This is the fixed half of the folding joint in a spray drone's arm. Datum: the arm's axis and the upright parting face where the two halves meet.

Inboard, it fits on a 40 mm round hollow stub that ends 29 mm before the face. A 3.1 mm rivet hole runs level through the stub, 47 mm inboard of the face. Outboard, the moving half has a tongue 13.85 mm wide on a 7.94 mm pin, 8 mm inboard of the face and 14 mm below the axis, with an eye of 7.5 mm radius. It swings down 92°, where a flat heel, 9 mm from the pin's axis, must find a stop. The pin is 26.2 mm long, with a 9.5 mm screw head at each end. A hand sleeve locks the joint. Its M50 x 1.5 thread ends up 17 to 29 mm inboard of the face; its 48.5 mm bore must pass over everything further out.

Full lift is 135 N, 471 mm outboard of the face. A 9 mm wire bundle runs through. It's dusty and wet. 1,800 a year.

Lift turns the arm about a pin below the axis, so the upper end faces close. The moment is 135 x 0.479 = 65 N m; with 32 mm from pin to face, the pin pulls with 2.0 kN. Each 6 mm cheek has 3.5 mm of metal above and below the pin, so the net stress is 1,000 N / 42 mm² = 24 MPa. I use 7075 for its thread and eyes, hard anodised against wear; the thread is cut 0.08 mm free to leave room for the coating.

Most of it is round, so it's turned and threaded, then milled. The cheeks are 26 mm across with a 14 mm slot, and their corners are held to 48.3 mm diameter to guide the sleeve. The slot's floor is 9 mm from the pin, where the heel lands. Above the pin, a D-shaped way from a 33 mm circle passes the wires.

A 40.1 mm bore, 36 mm deep, is bonded to the stub. A slit with an M3 pinch screw and two blind rivets back up the adhesive.

CAD program (FreeCAD, mm):

```python
"""Hinge fork.

z runs outboard along the arm's axis from the fork's inboard end, so the parting face is at z = 65; y is up.
Names that end in _AT are distances along the arm from the hub's centre.
"""

import math
import FreeCAD as App
import Part
from FreeCAD import Vector

CLEAR = {3: 3.4, 4: 4.5, 6: 6.4}
RIVET_HOLE = 3.1
BOND = 0.1  # play of a bonded or clamped tube in its bore
TUBE_D = 40
PIVOT_AT = 429
PIVOT_DROP = 14
EYE_R = 7.5
CHEEKS_W = 26
PIN_D = 8
PIN_SPOT_FACE = 10
FORK_AT = 372
SPLIT_AT = 437
LOCK_THREAD = 50
LOCK_PILOT = 48.3
FORK_L, FORK_SHOULDER, FORK_SEAT, FORK_RIVET, FORK_EAR, FORK_SLIT, SPIGOT_D = SPLIT_AT - FORK_AT, 48, 36, 18, 6, 12, 40
FORK_OUT = [(43, 0), (44, 0.5), (44, FORK_SEAT), (LOCK_THREAD, FORK_SEAT), (LOCK_THREAD, FORK_SHOULDER - 0.8), (LOCK_PILOT, FORK_SHOULDER), (LOCK_PILOT, FORK_L)]
FORK_IN = [(41.1, 0), (TUBE_D + BOND, 0.5), (TUBE_D + BOND, FORK_SEAT), (34, FORK_SEAT), (34, 40)]
WAY_D, WAY_FLOOR, WAY_R = 33, PIVOT_DROP - EYE_R, 5.5  # cable way through the hinge
TONGUE_W = 14
CLAMP_D = 44
EAR_T = 8
EAR_H = 14
EAR_D = 59
PINCH_X = 25
SLIT = 1.5
SLIT_SAW = 40
SLIT_END = (37, 24)
X = Vector(1, 0, 0)
Z = Vector(0, 0, 1)


def outline(points, centre, d):
    """A circle about the origin that runs through fillets into straight sides, the same on the left and right.

    The points are those on the right, up to the fillet; centre is the right fillet's.
    """
    right = [Vector(x, y, 0) for x, y in points]
    left = [Vector(-p.x, p.y, 0) for p in reversed(right)]
    centre = Vector(centre[0], centre[1], 0)
    foot = right[-1]
    head = Vector(centre).normalize() * (d / 2)
    middle = centre + ((foot + head) * 0.5 - centre).normalize() * WAY_R
    foot_l, middle_l, head_l = [Vector(-p.x, p.y, 0) for p in (foot, middle, head)]
    edges = Part.makePolygon(left + right).Edges
    edges.append(Part.Arc(foot, middle, head).toShape())
    edges.append(Part.Arc(head, Vector(0, d / 2, 0), head_l).toShape())
    edges.append(Part.Arc(head_l, middle_l, foot_l).toShape())
    return Part.Face(Part.Wire(edges))


def half_section(outside):
    """What a turned piece is revolved from."""
    low, high = outside[0][1], outside[-1][1]
    points = [Vector(d / 2, 0, z) for d, z in [*outside, (0, high), (0, low)]]
    return Part.Face(Part.makePolygon(points + points[:1]))


def cross_hole(d, z, y=0):
    """A hole right through, square to the z axis; along x."""
    return Part.makeCylinder(d / 2, 2 * FORK_L, Vector(-FORK_L, y, z), X)


def cable_way():
    y = WAY_R - WAY_FLOOR
    x = math.sqrt((WAY_D / 2 - WAY_R) ** 2 - y ** 2)
    return outline([(x, -WAY_FLOOR)], (x, y), WAY_D)


def clamp_ears():
    x = EAR_H / 2 + WAY_R
    y = -math.sqrt((CLAMP_D / 2 + WAY_R) ** 2 - x ** 2)
    ears = outline([(EAR_H / 2, -EAR_D), (EAR_H / 2, y)], (x, y), CLAMP_D)
    return ears.extrude(Z * EAR_T).common(Part.makeCylinder(EAR_D / 2, EAR_T))


def pinch_hole():
    """For an M3 screw across the slit."""
    thread = Part.makeCylinder(3 / 2, EAR_H, Vector(0, 0, -EAR_H))
    clearance = Part.makeCylinder(CLEAR[3] / 2, EAR_H)
    spot_face = Part.makeCylinder(3, EAR_H, Vector(0, 0, EAR_H / 2 - 1))
    return thread.multiFuse([clearance, spot_face])


def fork_spigot():
    low = -PIVOT_DROP - EYE_R
    x = CHEEKS_W / 2 + WAY_R
    y = -math.sqrt((SPIGOT_D / 2 + WAY_R) ** 2 - x ** 2)
    points = [(TONGUE_W / 2, 0), (TONGUE_W / 2, low), (CHEEKS_W / 2, low), (CHEEKS_W / 2, y)]
    return outline(points, (x, y), SPIGOT_D)


def sideways(x, z, y=0):
    """On the side of a round piece, facing out along +x or -x."""
    return App.Placement(Vector(x, y, z), App.Rotation(Vector(0, 1, 0), math.copysign(90, x)))


pivot = PIVOT_AT - FORK_AT
fork = half_section(FORK_OUT).revolve(Vector(0, 0, 0), Z, 360)
fork = fork.fuse(clamp_ears().translated(Vector(0, 0, FORK_EAR - EAR_T / 2))).removeSplitter()
fork = fork.cut(half_section(FORK_IN).revolve(Vector(0, 0, 0), Z, 360))
fork = fork.cut(cable_way().extrude(Z * FORK_L))

around = Part.makeCylinder(LOCK_THREAD / 2, FORK_L).cut(fork_spigot().extrude(Z * FORK_L))
fork = fork.cut(around.translated(Vector(0, 0, FORK_SHOULDER)))

# the cheeks' lower outer corners are rounded, about a centre 0.5 mm outboard of the pin's
corner = Part.makeBox(2 * CHEEKS_W, 2 * EYE_R, 2 * EYE_R, Vector(-CHEEKS_W, -PIVOT_DROP - 2 * EYE_R, FORK_L - EYE_R))
corner = corner.cut(Part.makeCylinder(EYE_R, 2 * CHEEKS_W, Vector(-CHEEKS_W, -PIVOT_DROP, FORK_L - EYE_R), X))
fork = fork.cut(corner)

fork = fork.cut(cross_hole(PIN_D, pivot, -PIVOT_DROP))
for s in (1, -1):
    spot_face = Part.makeCylinder(PIN_SPOT_FACE / 2, CHEEKS_W)
    fork = fork.cut(spot_face.transformed(sideways(s * CHEEKS_W / 2, pivot, -PIVOT_DROP).toMatrix()))

slit = Part.makeBox(SLIT, SLIT_SAW, 2 * FORK_SLIT, Vector(-SLIT / 2, -SLIT_END[0] - SLIT_SAW / 2, -FORK_SLIT))
slit = slit.fuse(Part.makeCylinder(SLIT_SAW / 2, SLIT, Vector(-SLIT / 2, -SLIT_END[0], FORK_SLIT), X)).removeSplitter()
fork = fork.cut(slit)

fork = fork.cut(pinch_hole().transformed(sideways(0, FORK_EAR, -PINCH_X).toMatrix()))
fork = fork.cut(cross_hole(RIVET_HOLE, FORK_RIVET))

result = fork.removeSplitter()
Part.show(result)
```
